The table of a thickness planer rises and falls past a fixed millimetre scale, and this piece travels with the table and shows the opening to an operator standing in front. Its datum is the midpoint between two M6 cap screws, 26 mm apart one above the other, in a flat upright side face of the table; the scale's face looks forward, square to that side face and 20 mm behind the screws, and its marks begin 9.5 mm out from the side face, are 5 or 9 mm long and 1 mm apart, and are read level with the datum. The same screws hold the lead nut that carries the table, so they must stay tight in a dusty shop where boards knock things; 600 are needed a year.

Whatever lies under these screw heads is part of the lead nut's clamp. Plastic would creep there and let the screws go slack, so I use mild steel sheet, 1.5 mm thick, laser cut, bent once and blackened.

The foot is 42 mm high and lies flat on the table's side, with two 6.6 mm holes for the M6 screws. The sheet then runs back and turns outward in front of the scale. Its rear face stops 1.5 mm short of the scale, to stay clear of it when the table moves. That gap still misleads a slanting view: seen from 45 degrees above, the tip's rear edge stands 1.5 mm too low on the scale, more than a whole mark, so the opening must be read with the eye level with the tip.

Past the foot the sheet narrows to 14 mm and then tapers to a tip 0.8 mm wide, less than the 1 mm between marks. The taper starts 3 mm out from the table's side and the tip ends at 10 mm, so it covers only the inner 0.5 mm of the mark it points at. A tip 15 mm out would be too far: the short marks end at 14.5 mm, where the pointer would still be 1.7 mm wide, so it would hide the short mark it points at and all but 0.1 mm of the next on each side. Only the long ones would still show beyond it.

The part in CadQuery (millimetres):

```python
"""Pointer."""

import cadquery as cq

SIDES = (1, -1)
COLUMN_Y = 170
NUT_SCREW_Z = (13, -13)
SCALE_Y = -148
SCALE_T = 2

t = 1.5
y = SCALE_Y + COLUMN_Y - SCALE_T - 3

# Sheet bent at a radius of one thickness
p = (
    cq.Workplane("XY")
    .moveTo(t, -9)
    .lineTo(t, y - t)
    .tangentArcPoint((t, t))
    .lineTo(10, y)
    .lineTo(10, y + t)
    .lineTo(2 * t, y + t)
    .tangentArcPoint((-2 * t, -2 * t))
    .lineTo(0, -9)
    .close()
    .extrude(21, both=True)
)

# The tip ends just over the inner ends of the scale's marks, which begin 9.5 out
for i in SIDES:
    side = (
        cq.Workplane("XZ", origin=(0, 9, 0))
        .polyline([(-1, 21 * i), (-1, 7 * i), (3, 7 * i), (10, 0.4 * i), (10, 21 * i)])
        .close()
        .extrude(-21)
    )
    p = p.cut(side)

screws = cq.Workplane("YZ").pushPoints([(0, z) for z in NUT_SCREW_Z]).circle(6.6 / 2).extrude(t)
p = p.cut(screws)

result = p
```
